- Sixty of these, in two rows, carry the rim of an airless rover wheel; 240 are needed a year.
- Each joins two parallel 5 mm pins, 89.3 mm apart: one at 83 mm radius in the hub's rings, one at 164.5 mm in the rim's hinge.
- A row has 66 mm between its two rings.
- On the rim's pin three spaces are free, each 8.6 mm wide and 20 mm apart, centred on the row.
- The wheel carries 445 N at most. The rim then moves 13.5 mm inward and lands on a buffer.
- That buffer stands beside the row and reaches 1 mm into its width from radius 132 mm, and 3 mm from 144 mm.
- A 30 mm stone, hit at full speed, squeezes the buffer by 4 mm, and the rim moves in as much further.
- Skid turns push the rim sideways.
- Sand and rain; no lubrication.

A pin at each end means the spring can only bow, and bending is greatest in the middle. So the strip is one whole band there, 63 mm wide, and splits toward each end into three tines with 8 mm eyes.

At the rim the eyes fit the three free spaces. At the hub the outer tines run along the strip's edges, 57.4 mm apart, so the rings support them against side load. The width there is 65.4 mm, 0.3 mm clear of each ring. The middle is 1.2 mm narrower on each side and misses the buffer.

The material is hard 301 strip, 0.6 mm thick, which yields at 1,200 MPa and doesn't rust. I estimate 790 MPa when the rim lands on the buffer and 940 MPa when a stone squeezes the buffer, both to be tested. The slits between the tines end in round roots, because a sharp one would start a crack.

Laser cutting suits 240 pieces without a press tool. The 5.2 mm eyes are curled, the bow is rolled, and brushing rounds the edges. The program draws the bow as it sits in the wheel; each half is rolled 2 degrees further, which takes up the play of the pins.

CAD program (build123d, mm):

```python
"""Leaf spring, as it sits in the wheel. The origin is the middle of the bow's outer face; x runs toward the rim's pin, z along the pins."""

from math import cos, radians, sin, sqrt
from build123d import *

WHEEL_R = 170
WHEEL_W = 144
PLATES = 30  # count
STEP = 360 / PLATES
PIN_HOLE = 5.2
EYE_R, EYE_TURN = PIN_HOLE / 2, 280
TREAD_T = 0.5
KNUCKLE_GAP = 0.3
GROUSER_H = 9
WEB_R = WHEEL_R - GROUSER_H - TREAD_T
HINGE_R = (WEB_R + TREAD_T + EYE_R) / cos(radians(STEP / 2))
RING_T = 4
ANCHOR_R = 83
LEAF_T, LEAF_ARC, LEAF_FLAT, LEAF_LEAD = 0.6, 72, 1, 1.5 * STEP  # strip 1.4310 +C1500, yield 1200 MPa; at 230 N the wheel gives 3.4 on one grouser and 3.2 on two, with 260 MPa
LEAF_ROW = 35
TINE_W = 8
TINE_PITCH = 20
TINE_L = 8
LEAF_BAND = 22
LEAF_SLIT = 1.5
LEAF_RELIEF = 1.2
LEAF_W = 2 * (WHEEL_W / 2 - RING_T - KNUCKLE_GAP - LEAF_ROW)
LEAF_CHORD = sqrt(ANCHOR_R**2 + HINGE_R**2 - 2 * ANCHOR_R * HINGE_R * cos(radians(LEAF_LEAD)))
LEAF_R = (LEAF_CHORD / 2 - LEAF_FLAT - LEAF_FLAT * cos(radians(LEAF_ARC / 2))) / sin(radians(LEAF_ARC / 2)) - LEAF_T - EYE_R
LEAF_RUN = (LEAF_FLAT, (LEAF_ARC / 2, LEAF_R), LEAF_FLAT, (-EYE_TURN, EYE_R))  # the eyes curl outward, so that the bow clears the tread
LEAF_FORK = LEAF_CHORD / 2 - TINE_L


def polar(r, angle, z=0):
    return Vector(r * cos(radians(angle)), r * sin(radians(angle)), z)


def bent_section(t, run, both_ways=False):
    """Sheet of thickness t that leaves the origin along x: flats, and bends as (angle, inner radius)."""
    ends = []
    with BuildSketch() as section:
        with BuildLine():
            for lift in (0, t):
                at, heading = Vector(0, lift), 0
                for leg in run:
                    if isinstance(leg, tuple):
                        turn, r = leg
                        r = r + t - lift if turn > 0 else -r - lift
                        centre = at + polar(r, heading + 90)
                        to = centre + polar(r, heading + turn - 90)
                        ThreePointArc(at, centre + polar(r, heading + turn / 2 - 90), to)
                        heading += turn
                    else:
                        to = at + polar(leg, heading)
                        Line(at, to)
                    at = to
                ends.append(at)
            Line(*ends)
            Line((0, 0), (0, t))
        make_face()
        if both_ways:
            mirror(about=Plane.YZ)
    return section.sketch


def leaf_plan(reach, taper):
    """Three tines at each end, which widen in even steps at the x of taper to a whole band in the middle, where the bending is greatest.
    At the anchor end the outer tines run along the strip's edges, so that the rings take the side loads of a skid turn."""
    outline = []
    for end, pitch in ((1, TINE_PITCH), (-1, (LEAF_W - TINE_W) / 2)):
        edges = [(TINE_W / 2, (TINE_PITCH - LEAF_SLIT) / 2), (pitch - TINE_W / 2, (TINE_PITCH + LEAF_SLIT) / 2), (pitch + TINE_W / 2, LEAF_W / 2 - LEAF_RELIEF)]
        quarter = []
        for k, (at_eye, at_band) in enumerate(edges):
            edge = [(reach, at_eye), *[(x, at_eye + (at_band - at_eye) * j / (len(taper) - 1)) for j, x in enumerate(taper)]]
            quarter += edge[::(-1) ** k]
        outline += [(end * x, end * y) for x, y in [(x, -y) for x, y in quarter[::-1]] + quarter]
    with BuildSketch() as plan:
        Polygon(*outline, align=None)
        with GridLocations(2 * taper[-1], TINE_PITCH, 2, 2):  # the slits end in round roots
            Circle(LEAF_SLIT / 2, mode=Mode.SUBTRACT)
    return plan.sketch


with BuildPart() as leaf:
    extrude(bent_section(LEAF_T, LEAF_RUN, True), LEAF_W / 2, both=True)
    extrude(Plane.XZ * leaf_plan(LEAF_CHORD, (LEAF_FORK, LEAF_BAND / 2)), LEAF_CHORD, both=True, mode=Mode.INTERSECT)

result = leaf.part
```
